We want one gear that can be used three times in a row in a toy's foot drive. The row starts at a motor pinion (10 teeth, module 0.5, shift +0.3, 9,000 rpm) and ends at an axle gear (30 teeth, shift −0.3, 2.8 mm wide). All four steps are 3:1.

The fixed shafts are 2 mm steel, 10 mm apart, and each gear sits 3.3 mm further along than the next slower one. Each has 7.0 mm between its two thrust faces, which are sleeves of 4.1 mm or flat walls. Such a sleeve can also stand on a neighbouring shaft, right beside the larger toothed rim. The housing's wall is 8.07 mm from the shaft line at its narrowest.

The slowest mesh carries 23 N at its peak, and each faster one a third of the next. The gears run greased and enclosed, and should be quiet. With six in each toy, the yearly need is 600,000.

Four equal steps fix the teeth: a 30-tooth wheel and a 10-tooth pinion in one piece, module 0.5. Ten teeth would be undercut, so the pinion is shifted by +0.3; the wheel's −0.3 keeps the centres at 10 mm.

I mould it in acetal, which runs quietly and wears little on steel. The pinion's teeth see 23 / (2.8 × 0.5 × 0.3) = 55 MPa at the peak, which is high but brief.

The wheel is 2.8 mm wide. The pinion is 3.5 mm long, so end play costs the mesh at most 0.25 mm of its width. The wheel's tip radius of 7.8 mm passes a neighbour's sleeve by 0.15 mm. A 4 mm hub stands 0.25 mm proud, so on that side only the hub rubs. The total is 6.55 mm, with 0.45 mm of end play.

A ring pocket thins the web to 1.5 mm, so that the wheel shrinks evenly. The bore starts at 2.1 mm and opens slightly for draft.

CAD program (FreeCAD, mm):

```python
"""Compound gear."""

import math
import FreeCAD as App
import Part
from FreeCAD import Vector

CORE_DRAFT = 0.55
MODULE = 0.5
PINION = 10
GEAR = 30
SHIFT, ADDENDUM, BACKLASH = 0.3, 0.9, 0.05
GEAR_FACE = 2.8
PINION_FACE = 3.5
HUB_D = 4
SHAFT_RUN = 2.1


def slope(degrees):
    return math.tan(math.radians(degrees))


def polar(radius, degrees):
    return radius * math.cos(math.radians(degrees)), radius * math.sin(math.radians(degrees))


def involute(teeth, z0, z1, shift=0, backlash=BACKLASH):
    """A toothed disc of 20 degrees pressure angle, with a tooth on +x."""
    pitch, pressure = MODULE * teeth / 2, math.radians(20)
    base, tip, root = pitch * math.cos(pressure), pitch + MODULE * (ADDENDUM + shift), pitch - MODULE * (1.25 - shift)
    start = max(base, root)

    def point(radius, tooth, way):
        roll = math.acos(base / max(radius, base))
        half = (math.pi / 2 + 2 * shift * math.tan(pressure)) / teeth - backlash / (2 * pitch) + math.tan(pressure) - pressure - math.tan(roll) + roll
        return Vector(*polar(radius, 360 * tooth / teeth + way * math.degrees(half)), z0)

    middle = 0.6 * start + 0.4 * tip
    edges = []
    for k in range(teeth):
        if root < start:
            edges.append(Part.makeLine(point(root, k, -1), point(start, k, -1)))
        edges.append(Part.Arc(point(start, k, -1), point(middle, k, -1), point(tip, k, -1)).toShape())
        edges.append(Part.makeLine(point(tip, k, -1), point(tip, k, 1)))
        edges.append(Part.Arc(point(tip, k, 1), point(middle, k, 1), point(start, k, 1)).toShape())
        if root < start:
            edges.append(Part.makeLine(point(start, k, 1), point(root, k, 1)))
        edges.append(Part.makeLine(point(root, k, 1), point(root, k + 1, -1)))
    return Part.Face(Part.Wire(edges)).extrude(Vector(0, 0, z1 - z0))


def dish(inner, outer, floor, top):
    """A ring-shaped pocket that cores a wheel out to its web."""
    draft = abs(top - floor) * slope(1)
    profile = [(inner + draft, floor), (outer - draft, floor), (outer, top), (inner, top), (inner + draft, floor)]
    wire = Part.makePolygon([Vector(r, 0, z) for r, z in profile])
    return Part.Face(wire).revolve(Vector(0, 0, 0), Vector(0, 0, 1), 360)


wheel = involute(GEAR, 0, GEAR_FACE, -SHIFT)
pinion = involute(PINION, -PINION_FACE, 0, SHIFT)
hub = Part.makeCylinder(HUB_D / 2, 0.25, Vector(0, 0, GEAR_FACE))
gear = wheel.multiFuse([pinion, hub]).removeSplitter()

gear = gear.cut(dish(2.2, 5.4, 1.5, GEAR_FACE))

length = PINION_FACE + GEAR_FACE + 1
shaft = Part.makeCone(SHAFT_RUN / 2, SHAFT_RUN / 2 + length * slope(CORE_DRAFT), length, Vector(0, 0, -PINION_FACE))
gear = gear.cut(shaft)

result = gear
Part.show(result)
```
